- Closes the driven end of a worm shaft in a cast jack housing, holds its bearing in place and carries the shaft seal.
- Distances are from the housing's end face, along the shaft.
- The bearing's outer ring, 32 mm across, lies 3 mm inside the face in a bore of the same size.
- The shaft is 15 mm in diameter until 8.5 mm outside the face, then 14 mm.
- Seal: standard 15 × 26 × 7 mm, pressed in.
- A 40 mm coupling begins 14 mm outside the face, and a plate lies 36 mm below the shaft's axis.
- The worm pushes outward with up to 400 N and turns at 700 rpm. The bearing needs a little end play.
- Grease inside, warehouse dust outside. Yearly need: 800.

All the working faces are round and on one axis, so the cap is turned in 6061 aluminium.

A 31.96 mm spigot centres it in the bearing's bore. It is 2.85 mm long, which leaves 0.15 mm to the bearing ring as end play. The seal's 26 mm seat is bored through the spigot and stops at a 2 mm lip, so the seal runs on the 15 mm part of the shaft and cannot be pushed out through the cap. The lip's 18 mm opening clears the shaft by 1.5 mm.

The flange is 48 mm across and 8 mm thick, 6 mm short of the coupling. Three M4 screws on a 40 mm circle hold it, each taking 400 / 3 = 133 N of the worm's thrust.

CAD program (build123d, mm):

```python
"""Seal cap."""

from build123d import *

worm_seat = 32
bearing = (15, 32, 9)  # 6002
seal = (15, 26, 7)
jack_half = 44
slip = 0.04  # off a shaft that slides or locates
end_play = 0.15
cap_d, cap_t, cap_screw_r = 48, 8, 20
CLEARANCE = {3: 3.4, 4: 4.5, 5: 5.5, 6: 6.6, 8: 9, 10: 11, 12: 13.5}


def turned(*points):
    """A solid of revolution about z from (diameter, z) points."""
    with BuildPart(mode=Mode.PRIVATE) as part:
        with BuildSketch(Plane.XZ):
            Polygon(*[(d / 2, z) for d, z in points], align=None)
        revolve(axis=Axis.Z)
    return part.part


cap_spigot = jack_half - worm_seat - bearing[2] - end_play
cap_outside = [(bearing[1] - slip - 1, -cap_spigot), (bearing[1] - slip, 0.5 - cap_spigot), (bearing[1] - slip, 0), (cap_d, 0), (cap_d, cap_t)]
cap_inside = [(seal[1] + 1, -cap_spigot), (seal[1], 0.5 - cap_spigot), (seal[1], cap_t - 2), (seal[0] + 3, cap_t - 2), (seal[0] + 3, cap_t)]

with BuildPart() as cap:
    add(turned(*cap_outside, *cap_inside[::-1]))
    with PolarLocations(cap_screw_r, 3):
        Hole(CLEARANCE[4] / 2)

result = cap.part
```
